A robot's deck has an opening, 58 fore and aft by 124 across. Under it we need a panel with all the user's connections. Datum: the opening's centre, x forward, y left, in mm.

The panel's top lies 4 below the deck's underside, on four M3 standoffs at x −18 and 27, y −57 and 65. It carries:
- a stop button, 16 mm thread, 24 mm head, which gets slapped with 100 N
- two terminal blocks, 15 by 29.8, each with one M3 screw in its middle and two 6 mm stems 19 apart
- three USB sockets (mouth 14.5 × 7) and one HDMI (16 × 6.5), bodies 10 wide, M3 screws 29 apart
- a 25-pole D socket: flange 12.5 × 53, rear shell 10.7 × 41.3, M3 screws 47 apart

All must be reachable through the opening. Indoors; 1,000 a year.

So many cut-outs in one flat piece point to the laser. The panel is 3 mm 5052, powder coated, and 68 by 142, so it reaches 5 to 9 mm under the deck all round and no gap shows.

The fittings stand in two rows. At the rear are the three USB sockets, 13.5 apart, which leaves 3.5 between their bodies, then HDMI and the D socket. In front are the terminals and the stop button. The button sits at (15, −31), where its 24 mm head keeps 2 mm from the opening's edge.

That is also the most stressed section: beside the button's hole and the D socket's cut-out, 40 mm of width is left. A 100 N slap there gives 100 × 26 × 96/122 = 2,050 N mm, or about 34 MPa, which is harmless.

The terminals and the D socket screw into M3 threads in the panel, one diameter deep, so they need no nuts. The USB and HDMI sockets have threads of their own and get clearance holes. The D socket's cut-out is 11.4 by 42, so its rear shell passes.

The part in CadQuery (millimetres):

```python
"""Port panel. The origin is the robot's middle, level with the panel's top; x is forward, y left. The opening's centre lies at PORT_AT."""

import cadquery as cq

CLEAR = {2: 2.4, 2.5: 2.7, 3: 3.4, 4: 4.5, 5: 5.5}
PANEL_T = 3
PORT_AT = (-139, -8)
PORT_CORNER = 3
PANEL = (68, 142)
PANEL_POSTS = [(x, y) for x in (-157, -112) for y in (-65, 57)]
STOP_AT = (-124, -39)
STOP_HOLE = 16.2
TERMINALS_AT = [(-118.5, 24), (-118.5, -6)]
TERMINAL_POLES = 19
TERMINAL_STEM = (6, 11)
SOCKET_X = -149
USB_Y = (41, 27.5, 14)
HDMI_Y = 0.5
SOCKET_SCREWS = 29
USB_MOUTH, HDMI_MOUTH = (14.5, 7), (16, 6.5)
DSUB_AT = (-152, -33)
DSUB_SCREWS = 47
DSUB_CUT = (11.4, 42)
BOTH = (1, -1)  # the two signs, for pairs of holes either side of a middle
SOCKET_HOLES = [(SOCKET_X + s * SOCKET_SCREWS / 2, y) for y in (*USB_Y, HDMI_Y) for s in BOTH]
DSUB_HOLES = [(DSUB_AT[0], DSUB_AT[1] + s * DSUB_SCREWS / 2) for s in BOTH]


def rounded_plates(places, width, height, corner):
    return (
        cq.Workplane("XY")
        .pushPoints(places)
        .rect(width, height)
        .extrude(-PANEL_T)
        .edges("|Z")
        .fillet(corner)
    )


panel = rounded_plates([PORT_AT], *PANEL, PORT_CORNER)

stems = [(x, y + s * TERMINAL_POLES / 2) for x, y in TERMINALS_AT for s in BOTH]
for diameter, places in (
    (STOP_HOLE, [STOP_AT]),
    (TERMINAL_STEM[0] + 0.5, stems),
    (CLEAR[3], PANEL_POSTS + SOCKET_HOLES),
    (3, TERMINALS_AT + DSUB_HOLES),
):
    panel = panel.faces(">Z").workplane(origin=(0, 0, 0)).pushPoints(places).hole(diameter)

panel = (
    panel
    .cut(rounded_plates([(SOCKET_X, y) for y in USB_Y], USB_MOUTH[0] + 1, USB_MOUTH[1] + 1, 1))
    .cut(rounded_plates([(SOCKET_X, HDMI_Y)], HDMI_MOUTH[0] + 1, HDMI_MOUTH[1] + 1, 3))
    .cut(rounded_plates([DSUB_AT], *DSUB_CUT, 2))
)

result = panel
```
